Under the neutral breaker of a busbar adapter sits a foot that insulates the feed conductor and steadies a small control pin. Datum: the pole's left face x = 0, lower edge z = 0, y toward the bars.

- Conductor: laid in from above, 2.66 mm thick, underside z = 4.7. Its blade rises at y = -21.5, x = 9.5 to 17.5; behind y = -14.5 it spans x = 9.5 to 20.5, and from y = -10.6 it steps over at 45 degrees to x = 4.5 to 17.5.
- Pin: 1.5 mm wire, axis z = 6.0. It leaves the conductor at y = -12.5, runs out to x = 23, forward to y = -39, and rises there.
- Housing: a duct open from y = -10, x = 2.8 to 25.4, z = 3.1 to 7.8, with a lip from y = -10 to -1.9 below it and a ledge over z = 3.4 behind y = 0.65. Behind the lip the floor is at z = 1.5, and a rivet's sleeve ends the room under the ledge at y = 2.4.
- Cover, from x = 25.4: two keys 4 x 1.7 mm, 3 mm long, starting at y = -34.5 and -19, z = 1.4. It stops at y = -37.9, and its top edge is at z = 7.9 from there back to y = -19; the foot fills the corner to x = 27.

Load: 5 N of breaker, plus a 38 N push inward. Make 20,000 a year.

Conductor and pin both come from above, so I mould the foot upright in PA6-GF30 V0, with slides only for the side openings.

A trough with 0.25 mm of play a side takes the conductor. A groove 2 mm wide takes the pin. At the front right corner the foot rises to z = 13.5 around the pin's root and fills the end face to x = 27.

A tenon fills the duct. It hooks behind the lip with 0.2 mm of play, and its tip lies under the ledge, so the breaker's weight cannot tip the foot out. Slots in the right wall take the cover's two keys.

The legs are cored from below to walls of about 1.3 mm. So are five places that would sink or draw voids and lengthen the cycle if they were solid: the block under the pin's root, about 6 mm long, 5 mm wide and 5.2 mm high; the tenon beside the conductor, 4.5 mm thick; the block between the blade and the pin's groove, about 6 mm long and 4.2 mm wide; the wedges over the tunnel's eaves, up to 4 mm thick; and the raised corner in front of the pin, about 3.5 mm thick. Only the narrow pockets on both sides of the blade are sunk from above. The wedges are cored from below, as pips stand on top of them, and the tunnel keeps its V only at its mouth and its step. Where two walls leave no room for a core between them, the plastic stays up to about 2.5 mm thick, and 3 mm to the right of the pin; there it may still sink a little. The cored tenon is strong enough: even at the foot's front edge, 34 mm before the duct, the breaker's 5 N bends its four upright walls, 1.3 x 4.4 mm each, with only 10 MPa. The tunnel in the middle steps down to z = 3.2 under the conductor, leaving 1.4 mm of floor. Under the pin the core stops at z = 4; at the left side's depth of 6.7 it would break into the groove, whose bottom is at 5.2.

The model, in CadQuery:

```python
"""Neutral foot."""

import math

import cadquery as cq

PITCH = 27
WALL, RIB, SIDE, COVER_T = 1.5, 1.2, 2, 1.6
DRAFT, PLAY, FIT, ROOT = 0.5, 0.25, 0.1, 0.6    # FIT: the play of what locates; ROOT: the radius of moulded inside corners
MID, SPLIT = PITCH / 2, PITCH - COVER_T
SEAT_Y = 12
TOE_Y = -3.4
DUCT_Y = -10
DUCT_Z = 3.2
BORE_DEPTH = 1.6
BOSS_X = BORE_DEPTH + RIB
STRIP_T = 2.66
BLADE_W = 8
BLADE_Y = -21.5
BLADE_TOP = 20
RUN_W = 13
LEG_Z = 4.7
LEG_W, FLARE_Y, JOG_Y = 11, (-16.5, -14.5), (-10.6, -3)         # 3.4 A/mm2 in the leg and 2.9 in the run
STRIP_PLAY = 0.4
BLADE_X = MID - BLADE_W / 2
EDGE_X = MID + BLADE_W / 2
LEG_TOP = LEG_Z + STRIP_T
RUN_X, DUCT_TOP = EDGE_X - RUN_W, LEG_TOP + STRIP_PLAY
FOOT_Y, FOOT_BACK, FOOT_H, FOOT_WALL = -44.3, -13, 8, 1.3
TUNNEL_W, TUNNEL_EAVE, TUNNEL_APEX, TUNNEL_STEP = 14, 3.5, 8.7, -30
LEG_LEFT, LEG_RIGHT = MID - TUNNEL_W / 2 - FOOT_WALL, MID + TUNNEL_W / 2 + FOOT_WALL
HUMP_W, HUMP_BACK, HUMP_TOP = 9, -34, 10
FOOT_HOLE, FOOT_HOLE_D, FOOT_WINDOW = (-33, 4.9), 3.2, (-17.6, -14.5, 1.2, 4.2)
FOOT_GROOVES, FOOT_SLOT_W, FOOT_SLOT_BACK, RECESS_Y = [(-22.8, -20.8), (-18.2, -16.6)], 3.3, -36.5, -39
FOOT_PIPS, FOOT_PIP_D = [(8.6, -25), (12, -31.5), (18.4, -25)], 1.6
TURRET = [(FOOT_Y - 1, FOOT_H), (0, FOOT_H), (0, 10.5), (-37.5, 10.5), (-38.2, 13.5), (-41, 13.5)]
TURRET_BACK, FOOT_NICK = -38, 3
TENON_END = 0.4
TENON_TIP = (2.2, 3.3)
TENON_CORES = [[(1.3, -12.8), (5, -12.8), (5, -11.4), (1.3, -11.4)], [(4.2, -12.8), (7.9, -12.8), (7.9, -11.4), (4.2, -7.7)],      # left of the conductor
               [(22.1, -10.3), (24, -11.5), (24, -1.9), (22.1, -1.9)], [(19, -1.9), (23, -5.9), (23, -1.9)]]                        # and right
BLADE_POCKETS = [(7, 7.95, -21.7, -14.3, 4.5), (19.05, 20.7, -21.7, -17.4, 5.3)]        # x, x, y, y and the floor's z
KEY_Y, KEY_W, KEY_Z = (-34.5, -19), 4, (1.4, 3.1)
PIN_D = 1.5
PIN_X = 23
PIN_Y = -12.5
PIN_LAP = 3
PIN_RUN = 22
PIN_R = 2.25
PIN_START = (PIN_X - PIN_R - PIN_LAP, PIN_Y, LEG_Z + STRIP_T / 2)


def span(u0, u1, v0, v1):
    return [(u0, v0), (u1, v0), (u1, v1), (u0, v1)]


def sideways(x0, x1, corners):
    """A prism along x that has its full size at x0 and narrows by the draft."""
    return cq.Workplane("YZ", origin=(x0, 0, 0)).polyline(corners).close().extrude(x1 - x0, taper=DRAFT)


def upright(z0, z1, corners):
    """A prism along z that has its full size at z0 and narrows by the draft."""
    return cq.Workplane("XY", origin=(0, 0, z0)).polyline(corners).close().extrude(z1 - z0, taper=DRAFT)


def keys(play, end):
    width, height = KEY_W + 2 * play, KEY_Z[1] - KEY_Z[0] + 2 * play
    return (
        cq.Workplane("YZ", origin=(SPLIT, 0, 0))
        .pushPoints([(y + KEY_W / 2, sum(KEY_Z) / 2) for y in KEY_Y])
        .rect(width - 2 * ROOT, height - 2 * ROOT)
        .offset2D(ROOT)
        .extrude(end - SPLIT, taper=DRAFT)
    )


def tunnel():
    """The V tunnel under the foot; it steps down and in toward the back."""
    left, right = MID - TUNNEL_W / 2, MID + TUNNEL_W / 2
    eave = 2 * TUNNEL_EAVE - TUNNEL_APEX
    roof = (
        cq.Workplane("XZ")
        .polyline([(MID - TUNNEL_W, eave), (MID + TUNNEL_W, eave), (MID, TUNNEL_APEX)])
        .close()
        .extrude(1 - FOOT_Y)
        .edges("|Y and >Z")
        .fillet(1.5)
    )
    return (
        upright(0, HUMP_TOP, span(left, right, FOOT_Y - 1, HUMP_BACK - FOOT_WALL))
        .union(upright(0, FOOT_H - FOOT_WALL, span(left, right, FOOT_Y, TUNNEL_STEP)))
        .union(upright(0, FOOT_H - FOOT_WALL, span(left + 1, right - 1, FOOT_Y, BLADE_Y - WALL)))
        .union(upright(0, DUCT_Z, span(left + 1, right - 1, FOOT_Y, DUCT_Y)))
        .intersect(roof)
    )


def trough():
    """The conductor's trough: behind the blade it widens, and in the duct it steps over to the run."""
    left, right, wide, run = BLADE_X - PLAY, EDGE_X + PLAY, BLADE_X + LEG_W + PLAY, RUN_X - PLAY
    start, end = JOG_Y[0] - PLAY, JOG_Y[1] + PLAY
    inside, widening = 2 * right - wide, LEG_W - BLADE_W
    blade = span(left, right, BLADE_Y - PLAY, SEAT_Y)
    leg = [(inside, 2 * FLARE_Y[0] - FLARE_Y[1] - PLAY), (wide, FLARE_Y[1] - PLAY),
           (wide, end - widening), (inside, end + widening)]
    jog = [(run, start + BLADE_X - RUN_X), (MID, start - (MID - left)), (MID, SEAT_Y), (run, SEAT_Y)]
    floor = LEG_Z - FIT
    return upright(FOOT_H, floor, blade).union(upright(FOOT_H, floor, leg)).union(upright(FOOT_H, floor, jog))


def elbow(z0, z1, x, y, side):
    """All that lies inside the neutral pin's bend, out to a distance from the pin's axis."""
    return (
        cq.Workplane("XY", origin=(0, 0, z0))
        .moveTo(x, y)
        .lineTo(PIN_X + side, y)
        .lineTo(PIN_X + side, PIN_Y - PIN_R)
        .tangentArcPoint((PIN_X - PIN_R, PIN_Y + side), relative=False)
        .lineTo(x, PIN_Y + side)
        .close()
        .extrude(z1 - z0, taper=DRAFT)
    )


def pin_groove():
    half, front = PIN_D / 2 + PLAY, PIN_Y - PIN_RUN - 2 * PIN_R
    top, floor = TURRET[-1][1], PIN_START[2] - PIN_D / 2 - FIT
    grow = (top - floor) * math.tan(math.radians(DRAFT))
    return elbow(top, floor, EDGE_X, front - half, half).cut(
        elbow(floor, top, EDGE_X - 1, front - half - 1, grow - half)
    )


def foot_pockets():
    """Sunk from above: the conductor's trough, the slot and the recess at the front, a nick at the left, the neutral pin's groove, and the pockets beside the blade."""
    slot_front = FOOT_Y + FOOT_WALL
    slot = (
        cq.Workplane("XY", origin=(0, 0, FOOT_H))
        .center(FOOT_WALL + FOOT_SLOT_W / 2, (slot_front + FOOT_SLOT_BACK) / 2)
        .rect(FOOT_SLOT_W - 2 * ROOT, FOOT_SLOT_BACK - slot_front - 2 * ROOT)
        .offset2D(ROOT)
        .extrude(FOOT_WALL - FOOT_H, taper=DRAFT)
    )
    recess = upright(FOOT_H, FOOT_H - FOOT_WALL, span(MID + HUMP_W / 2, MID + TUNNEL_W / 2, RECESS_Y, TUNNEL_STEP))
    nick = upright(FOOT_H, FOOT_H - 0.4, span(-1, FOOT_NICK, *FOOT_GROOVES[0]))
    beside = [upright(FOOT_H, floor, span(*sides)) for *sides, floor in BLADE_POCKETS]
    return [trough(), slot, recess, nick, pin_groove(), *beside]


def foot_holes():
    """Left, a hole and a window; right, the slots for the cover's keys."""
    hole = cq.Workplane("YZ").center(*FOOT_HOLE).circle(FOOT_HOLE_D / 2).extrude(SIDE, taper=DRAFT)
    return [hole, sideways(0, SIDE, span(*FOOT_WINDOW)), keys(FIT, SPLIT - WALL)]


def tenon():
    # Fills the body's duct, hooks behind its toe and ends under a ledge; it carries the trough's floor on, for 8 of creepage
    hook, low, top = TOE_Y + WALL + 2 * FIT, WALL + PLAY, DUCT_TOP - FIT
    lean = PLAY / (top - TENON_TIP[1])
    end = [(hook, low), (TENON_END + lean * (TENON_TIP[1] - low), low), (TENON_END - PLAY, top), (hook, top)]
    return (
        sideways(SPLIT, 0, span(FOOT_BACK, 0, DUCT_Z, top))
        .union(sideways(SPLIT, 0, end))
        .union(sideways(SPLIT, 0, span(hook, TENON_TIP[0], low, TENON_TIP[1])))
        .intersect(upright(top, 0, span(BOSS_X + FIT, SPLIT - FIT, FOOT_Y, SEAT_Y)))
    )


front, knee, back = HUMP_BACK - FOOT_WALL, TUNNEL_STEP + FOOT_WALL, FOOT_BACK - FOOT_WALL

hump_slope = (HUMP_TOP - FOOT_H) / math.tan(math.radians(65))
hump = (
    cq.Workplane("XZ", origin=(MID, HUMP_BACK, FOOT_H))
    .polyline([(-HUMP_W / 2, 0), (HUMP_W / 2, 0),
               (HUMP_W / 2 - hump_slope, HUMP_TOP - FOOT_H), (-HUMP_W / 2 + hump_slope, HUMP_TOP - FOOT_H)])
    .close()
    .extrude(HUMP_BACK - FOOT_Y)
)
pips = (
    cq.Workplane("XY", origin=(0, 0, FOOT_H))
    .pushPoints(FOOT_PIPS)
    .circle(FOOT_PIP_D / 2)
    .extrude(FOOT_PIP_D / 2, taper=DRAFT)
)
turret = upright(FOOT_H, BLADE_TOP, span(LEG_RIGHT - FOOT_WALL, PITCH, FOOT_Y, knee)).intersect(
    cq.Workplane("YZ").polyline(TURRET).close().extrude(PITCH)
)
# The raised corner's core ends 2.1 below its slope, which leaves a wall of 1.3
brow_y, brow_z = TURRET[-1]
corner_core = upright(0, brow_z, span(LEG_RIGHT, PITCH - FOOT_WALL, FOOT_Y + FOOT_WALL, brow_y - PLAY)).intersect(
    cq.Workplane("YZ")
    .polyline([(FOOT_Y - 1, -1), (brow_y, -1), (brow_y, brow_z - 2.1), (FOOT_Y - 1, FOOT_H - 2.1)])
    .close()
    .extrude(PITCH)
)

foot = (
    upright(FOOT_H, 0, span(0, SPLIT, FOOT_Y, FOOT_BACK))
    .union(upright(FOOT_H, DUCT_Z, span(0, SPLIT, FOOT_Y, DUCT_Y - FIT)))
    .union(tenon())
    .union(hump)
    .union(pips)
    .union(upright(FOOT_H, 0, span(LEG_RIGHT, PITCH, FOOT_Y, TURRET_BACK)))
    .union(turret)
    .cut(corner_core)
)

# Legs cored from below, less deeply under the pin
for outer, inner, step, top in ((FOOT_WALL, LEG_LEFT, 1, FOOT_H - FOOT_WALL),
                                (SPLIT - FOOT_WALL, LEG_RIGHT, -1, FOOT_H / 2)):
    foot = foot.cut(
        upright(0, top, span(outer, inner, front, knee + WALL))
        .union(upright(0, top, [(outer, knee), (inner + step, knee), (inner, back), (outer, back)]))
    )

# Also cored from below: the block under the pin's root, and the roof of the tunnel, whose V stays at its mouth and its step
mouth, left, right, skin = FOOT_Y + FOOT_WALL, MID - TUNNEL_W / 2, MID + TUNNEL_W / 2, FOOT_H - FOOT_WALL
for x0, x1, y0, y1, top in (
    (LEG_RIGHT, PITCH - FOOT_WALL, mouth, TURRET_BACK - FOOT_WALL, FOOT_H / 2),
    (LEG_RIGHT, SPLIT - FOOT_WALL, mouth, front - FOOT_WALL, FOOT_H / 2),
    (left, right, mouth, RECESS_Y - FOOT_WALL, skin),
    (left, MID + HUMP_W / 2 - FOOT_WALL, mouth, TUNNEL_STEP, skin),
    (MID, right, mouth, TUNNEL_STEP, skin - FOOT_WALL),         # under the recess
    (MID - HUMP_W / 2 + WALL, MID + HUMP_W / 2 - WALL, mouth, front, HUMP_TOP - FOOT_WALL),
    (left + 1, right - 1, knee, BLADE_Y - WALL, skin),
):
    foot = foot.cut(upright(0, top, span(x0, x1, y0, y1)))
for corners in TENON_CORES:
    foot = foot.cut(upright(0, DUCT_TOP - FIT - FOOT_WALL, corners))

grooves = [upright(0, FOOT_H, span(-1, 0.5, *y)) for y in FOOT_GROOVES]
for cutter in (*grooves, tunnel(), *foot_pockets(), *foot_holes()):
    foot = foot.cut(cutter)

result = foot
```
